This strip is the front of a dresser's serving counter, the edge that people lean on and brush past. Take the front frame's face as zero.

Its rear edge joins the next strip at 185 mm; both finish 30 mm thick. It lies on a carcase 2,080 mm wide. Five 4 by 60 screws come up through a 36 mm rail at 97 mm, on the centreline and at 440 and 880 mm either side of it. The top must show no fixings. The shop buys stock up to 200 mm wide.

Up to 60 kg may rest on the counter, sometimes right at the edge. Expect spills, hot dishes on mats and daily wiping. Forty are needed each year.

The strip is 195 mm wide, with its front edge 15 mm past the frame. That does not keep drips off the fronts below: the lower rounding ends 3 mm from the frame, and water can cling to it and creep back, so spills want wiping up before they run over. I give the ends the same 15 mm overhang, so the strip is 2,110 long. It is pine, with the grain along its length.

Hips and hands meet this edge, so it is well rounded: 12 mm radii above and below leave a 6 mm flat between them, and the front corners are rounded to 15 in plan. The rear edge stays square for glue.

The screws pass 36 mm of rail and have 24 left for the counter. The pilots are 25 deep, which leaves 5 mm of wood above them, so nothing shows on top. A load at the edge hangs only 15 mm beyond the frame, so bending there is slight.

The board is crosscut, planed straight on its rear edge for the glue, then routed on its other edges and drilled from below. With the joint at the brief's 185 mm, the strip would take all 200 mm of the stock and leave nothing for that planing. So I put the joint at 180, which makes this strip 195 wide, with 5 mm to plane away. I ask the next strip's designer to make that strip 5 mm wider at its front edge, to meet this one.

The model, in FreeCAD:

```python
"""Counter front."""

import FreeCAD as App
import Part
from FreeCAD import Vector


def span(centre, size):
    return centre - size / 2, centre + size / 2


def row(count, pitch):
    return [(k - (count - 1) / 2) * pitch for k in range(count)]


T = 22  # frame, doors, ends and rack sides
LONG_SCREW = (4, 60)
PILOT = {4.5: 3, 4: 2.8, 3.5: 2.5, 3: 2, 2.5: 1.8}
WIDTH, COUNTER_T = 2080, 30
DEPTH = 550
OVERHANG, NOSE_R, COUNTER_R = 15, 12, 15
SEAM_Y = span(DEPTH / 2, 180)
JOINT_Y = SEAM_Y[0] - 5  # leaves 5 of the 200 mm stock for planing the glued edge
RAIL_SCREW_X = row(5, 440)
RAIL_H = 36
MOUNT_SCREW = 75  # from the mounting rail's outer edge: a driver passes the narrower drawer rail below
COUNTER_SCREWS = [(x, T + MOUNT_SCREW) for x in RAIL_SCREW_X]

panel = Part.makeBox(
    WIDTH + 2 * OVERHANG,
    JOINT_Y + OVERHANG,
    COUNTER_T,
    Vector(-WIDTH / 2 - OVERHANG, -OVERHANG, 0),
)

# upright edges at the front corners
corners = [
    e
    for e in panel.Edges
    if abs(e.CenterOfMass.z - COUNTER_T / 2) < 0.01 and e.CenterOfMass.y < 0
]
panel = panel.makeFillet(COUNTER_R, corners)

# top and bottom outlines, except along the joint
nose = [
    e
    for e in panel.Edges
    if abs(e.CenterOfMass.z - COUNTER_T / 2) > COUNTER_T / 2 - 0.01
    and e.CenterOfMass.y < JOINT_Y - 0.01
]
panel = panel.makeFillet(NOSE_R, nose)

pilots = [
    Part.makeCylinder(PILOT[LONG_SCREW[0]] / 2, LONG_SCREW[1] - RAIL_H + 1, Vector(x, y, 0))
    for x, y in COUNTER_SCREWS
]

result = panel.cut(pilots)
Part.show(result)
```
